This arm holds one side of a hose reel's roller guide and also stops the inlet fitting from turning. One end of the spool's shaft rests on that fitting, so the arm carries this end of the spool too. Take the spool's axis as datum, x toward the guide, y up, seen from outside.

It lies against the inner face of a pedestal, held by four M5 screws at 40 mm radius, 90° apart; the fitter must be able to reset it by quarter turns. The inlet fitting has a 41 mm hexagon on the axis, and a wrench puts 150 N m on it.

The guide's ear is centred at (165.5, 184), with its outer face 7.5 mm inboard of the pedestal's inner face. It takes three M5 screws at 10 mm radius, at −4.5°, 115.5° and 235.5°, round a 6 mm centre hole. The arm's share of a tug there is 150 N down, 224 mm out from the axis, or 100 N sideways.

The spool's rim, 219 mm in radius, turns 18 mm inboard of the pedestal's face. Outdoors; 4,000 a year.

A flat strip would be weak against the sideways tug, so the arm is a shallow pressing in 2.5 mm S355 with its edge turned in to 7 mm depth and a panel sunk 5 mm. The panel also does the spacing: 5 mm of sink plus 2.5 mm of sheet puts its inner face exactly where the ear lies. The whole arm is 7.5 mm deep and stays about 11 mm clear of the rim. The panel's walls slope at 45°, which suits a single pressing.

The inlet is held by a hexagon hole, 41.4 mm across flats. When the arm is reset by a quarter turn, the fitting is turned 30° to suit. The 0.4 mm of play lets the fitting turn about 1°, so it bears only near its corners, and the steel there yields at first. At 355 MPa a strip 2.8 mm wide at each corner carries the torque: 6 x 355 x 2.5 x 2.8 = 14,900 N, at a lever of 10.1 mm, is 150 N m. The dents are then about 0.05 mm deep, and the hexagon holds. The same torque puts 150 / (4 x 0.04) = 940 N on each M5 screw; the downward tug's moment adds only 210 N. Each 100 N of the spool's load on the fitting adds 25 N more.

The root is a 68 mm radius round the screws, and the outline tapers in smooth curves to 29 mm radius at the guide. It is powder coated after piercing.

The model, in FreeCAD:

```python
"""Near arm."""

import FreeCAD as App
import Part
from FreeCAD import Vector
from math import atan2, cos, degrees, pi, radians, sin, sqrt, tan

M5_HOLE = 5.5
ARM_BOLT_R = 40
ARM_T, ARM_EDGE, ARM_EDGE_R = 2.5, 7, 5
ARM_PLAY = 0.4
ARM_ROOT, ARM_ROOT_R, ARM_TIP_R, ARM_BACK_R, ARM_BELLY_R = (6, -4), 68, 29, 480, 270
PANEL_BORDER, PANEL_DEPTH, PANEL_LOBE_R, PANEL_NOTCH, PANEL_NOTCH_R = 7.5, 5, 13, (60, 91), 16
PRESS_R = 1.5
GUIDE_AT, GUIDE_TILT, GUIDE_BOLT_R, GUIDE_PIVOT_D = (165.5, 184), -4.5, 10, 6
STEM_HEX = 41


def polar(r, angle):
    return Vector(r * cos(radians(angle)), r * sin(radians(angle)), 0)


def touching(a, b, r, side):
    """The circle of radius r that is tangent to the circles a and b. A circle is (centre, radius); a hollow one has a negative radius."""
    ra, rb, span = abs(r - a[1]), abs(r - b[1]), b[0] - a[0]
    along = (ra**2 - rb**2 + span.Length**2) / (2 * span.Length)
    ahead = span * (1 / span.Length)
    across = Vector(0, 0, 1).cross(ahead)
    return a[0] + ahead * along + across * (side * sqrt(ra**2 - along**2)), r


def rounded_outline(circles, inset=0, z=0):
    """The closed outline, at height z, of a counter-clockwise chain of tangent circles."""
    ring = [(centre + Vector(0, 0, z), r - inset) for centre, r in circles]
    meets = [a + (b - a) * (ra / (ra - rb)) for (a, ra), (b, rb) in zip(ring[-1:] + ring, ring)]
    arcs = []
    for (centre, r), start, end in zip(ring, meets, meets[1:] + meets[:1]):
        first = atan2(start.y - centre.y, start.x - centre.x)
        last = atan2(end.y - centre.y, end.x - centre.x)
        sweep = (last - first) % (2 * pi) if r > 0 else -((first - last) % (2 * pi))
        middle = centre + polar(abs(r), degrees(first + sweep / 2))
        arcs.append(Part.Arc(start, middle, end).toShape())
    return Part.Wire(arcs)


def arm_circles():
    """The chains of tangent circles of the arm's edge and of its sunk panel."""
    root = (Vector(*ARM_ROOT, 0), ARM_ROOT_R)
    tip = (Vector(*GUIDE_AT, 0), ARM_TIP_R)
    notch = (Vector(*PANEL_NOTCH, 0), -PANEL_NOTCH_R)
    edge = [touching(root, tip, -ARM_BELLY_R, -1), tip, touching(root, tip, ARM_BACK_R, -1)]
    panel = [(centre, r - PANEL_BORDER) for centre, r in edge]
    return [root, *edge], [*panel, touching(notch, panel[2], PANEL_LOBE_R, 1), notch, touching(notch, panel[0], PANEL_LOBE_R, 1)]


def flat_faces(shape):
    """The plane faces of the shape, from the lowest to the highest."""
    flats = [f for f in shape.Faces if isinstance(f.Surface, Part.Plane)]
    return sorted(flats, key=lambda f: f.CenterOfMass.z)


def arm_form(depth):
    """All that lies more than depth behind the arm's outer face: turned edge and sunk panel."""
    edge, panel = arm_circles()
    form = Part.Face(rounded_outline(edge, depth, -depth)).extrude(Vector(0, 0, depth - 20))
    form = form.makeFillet(ARM_EDGE_R - depth, flat_faces(form)[-1].Edges)
    inset = -depth * tan(pi / 8)
    pocket = Part.makeLoft(
        [
            rounded_outline(panel, inset, -depth),
            rounded_outline(panel, inset + PANEL_DEPTH, -depth - PANEL_DEPTH),
        ],
        True,
        True,
    )
    form = form.cut(pocket)
    top = flat_faces(form)[-1]
    mouth = [e for w in top.Wires if not w.isSame(top.OuterWire) for e in w.Edges]
    form = form.makeFillet(PRESS_R + ARM_T - depth, mouth)
    return form.makeFillet(PRESS_R + depth, flat_faces(form)[-2].Edges)


def stem_hole():
    """The near arm's hole, which holds the stem by its hexagon while the supply is screwed in."""
    corners = [polar((STEM_HEX + ARM_PLAY) / cos(pi / 6) / 2, a) for a in range(0, 360, 60)]
    hole = Part.Face(Part.makePolygon(corners + corners[:1])).extrude(Vector(0, 0, -ARM_T))
    return hole.makeFillet(0.5, [e for e in hole.Edges if e.BoundBox.ZLength > ARM_T / 2])


edge = arm_circles()[0]
rim = (
    Part.Face(rounded_outline(edge, -1, -ARM_EDGE))
    .extrude(Vector(0, 0, -20))
    .cut(Part.Face(rounded_outline(edge, ARM_T + 1, -ARM_EDGE)).extrude(Vector(0, 0, -20)))
)

guide = Vector(*GUIDE_AT, 0)
bolts = [guide + polar(GUIDE_BOLT_R, GUIDE_TILT + a) for a in range(0, 360, 120)]
bolts += [polar(ARM_BOLT_R, a) for a in range(0, 360, 90)]

holes = [Part.makeCylinder(GUIDE_PIVOT_D / 2, 10, guide - Vector(0, 0, 10))]
holes += [Part.makeCylinder(M5_HOLE / 2, 10, bolt - Vector(0, 0, 10)) for bolt in bolts]

result = (
    arm_form(0)
    .cut(arm_form(ARM_T))
    .cut(rim)
    .cut(holes)
    .cut(stem_hole())
    .removeSplitter()
)
Part.show(result)
```
